Please design the small hub that carries a sensor magnet at the rear of a robot joint and steadies the end of its cable tube. It turns at up to 59 rpm, at temperatures up to 80 C.

Sizes in mm, heights forward from the hub's rear end. A ball bearing of 8 bore sits from 0.3 to 3.8. A circuit board with a 9.4 hole lies from 5 to 6 and slides on over the rear end. The magnet is a brittle sintered ring, 12 x 9 x 1.5, from 7.5 to 9. The tube, 7.485 outside and 6 inside, enters from the front and ends at 9; it has a flat 3.6 from the axis, 2.5 long, centred at 11. Another board starts at 14. Cables use the full 6 bore. Tube and hub must part for service, and the tube's wall is only 0.74, and 0.6 under the flat, so press on it gently. 2,000 a year.

Three diameters have to agree: bearing, magnet and tube's seat. The hub is turned from 6061-T6 bar with the first two cut in one chucking; the tube's seat is then bored from the front, with the hub held by its journal in a collet.

The journal is 7.985 mm, so it slides in the bearing. The neck behind the magnet is 8.6 mm, which passes the board with 0.4 mm all round and keeps 1.3 mm of wall, because the tube stops in the boss in front.

Aluminium grows more than the magnet, and a hard bond along the whole bore could crack it. So only a 0.4 mm long pilot of 8.96 mm centres the ring, and the rest leaves a 0.2 mm gap for soft silicone.

The boss is 13.4 mm across and 4 mm long. It backs the magnet, ends 1 mm short of the next board and gives an M2 set screw nearly 3 mm of thread. At 0.03 N m the screw presses with 0.03/(0.2 x 0.002) = 75 N on the tube's flat.

CAD program (build123d, mm):

```python
"""Output hub, z = 0 at its rear end. Sizes named _Z count from a point 0.5 behind that end."""

from build123d import *

BORE_D = 6.0  # clear way for the cables of later joints
EDGE = 0.2
LEAD_IN = 0.3  # chamfer on spigots, seats and shaft ends
BOND = 0.04  # play of a bonded seat, off its diameter
BEARING_SLIDE = 0.015  # play of a ring that floats along the axis
MOUTH = 0.15  # chamfer of small holes
TUBE_BEARING = (8.0, 12.0, 3.5)  # MR128
OUTPUT_RING = (12.0, 9.0)
OUTPUT_RING_Z = 8.0
MAGNET_RING_T = 1.5
SLEEVE_Z = 0.5
TUBE_Z = OUTPUT_RING_Z + MAGNET_RING_T  # the tube sits in the hub's boss only, so that the hub's neck keeps its full wall
TUBE_D = 7.5
SLEEVE_D, SLEEVE_JOURNAL_L = 8.6, 4.4
SLEEVE_BOSS_D, SLEEVE_BOSS_L = 13.4, 4.0
SLEEVE_SEAT_AT, SLEEVE_RING_AT = TUBE_Z - SLEEVE_Z, OUTPUT_RING_Z - SLEEVE_Z
SLEEVE_L = SLEEVE_RING_AT + MAGNET_RING_T + SLEEVE_BOSS_L
SLEEVE_PILOT_L = 0.4  # centres the brittle ring; behind it the neck leaves a gap for soft glue, which gives when the hub grows warm
SLEEVE_PILOT_AT = SLEEVE_L - SLEEVE_BOSS_L - SLEEVE_PILOT_L
SET_SCREW_Z = OUTPUT_RING_Z + MAGNET_RING_T + SLEEVE_BOSS_L / 2
OUTPUT_HUB = (
    [(TUBE_BEARING[0] - BEARING_SLIDE, 0, LEAD_IN), (TUBE_BEARING[0] - BEARING_SLIDE, SLEEVE_JOURNAL_L), (SLEEVE_D, SLEEVE_JOURNAL_L),
     (SLEEVE_D, SLEEVE_PILOT_AT - EDGE), (OUTPUT_RING[1] - BOND, SLEEVE_PILOT_AT), (OUTPUT_RING[1] - BOND, SLEEVE_L - SLEEVE_BOSS_L),
     (SLEEVE_BOSS_D, SLEEVE_L - SLEEVE_BOSS_L, EDGE), (SLEEVE_BOSS_D, SLEEVE_L, EDGE)],
    [(BORE_D, 0, MOUTH), (BORE_D, SLEEVE_SEAT_AT), (TUBE_D, SLEEVE_SEAT_AT), (TUBE_D, SLEEVE_L, LEAD_IN)])


def chamfered(outside, inside):
    """The two sides of a turned section as plain (diameter, z) corners."""
    loop = outside + inside[::-1]

    def corners(k):
        d, z, *chamfer = loop[k]
        if not chamfer:
            return [(d, z)]
        ways = [Vector((loop[n][0] - d) / 2, loop[n][1] - z).normalized() * chamfer[0] for n in (k - 1, (k + 1) % len(loop))]
        return [(d + 2 * way.X, z + way.Y) for way in ways]

    return ([p for k in range(len(outside)) for p in corners(k)], [p for k in range(len(outside), len(loop)) for p in corners(k)][::-1])


def half_section(outside, inside):
    """The sketch that is revolved about z."""
    outer, inner = chamfered(outside, inside)
    with BuildSketch(Plane.XZ) as sketch:
        Polygon(*[(d / 2, z) for d, z in outer + inner[::-1]], align=None)
    return sketch.sketch


with BuildPart() as hub:
    revolve(half_section(*OUTPUT_HUB), Axis.Z)
    with Locations(Pos(SLEEVE_BOSS_D / 2, 0, SET_SCREW_Z - SLEEVE_Z) * Rot(0, 90, 0)):
        CounterSinkHole(1, 1 + MOUTH, SLEEVE_BOSS_D / 2, 90)

result = hub.part
```
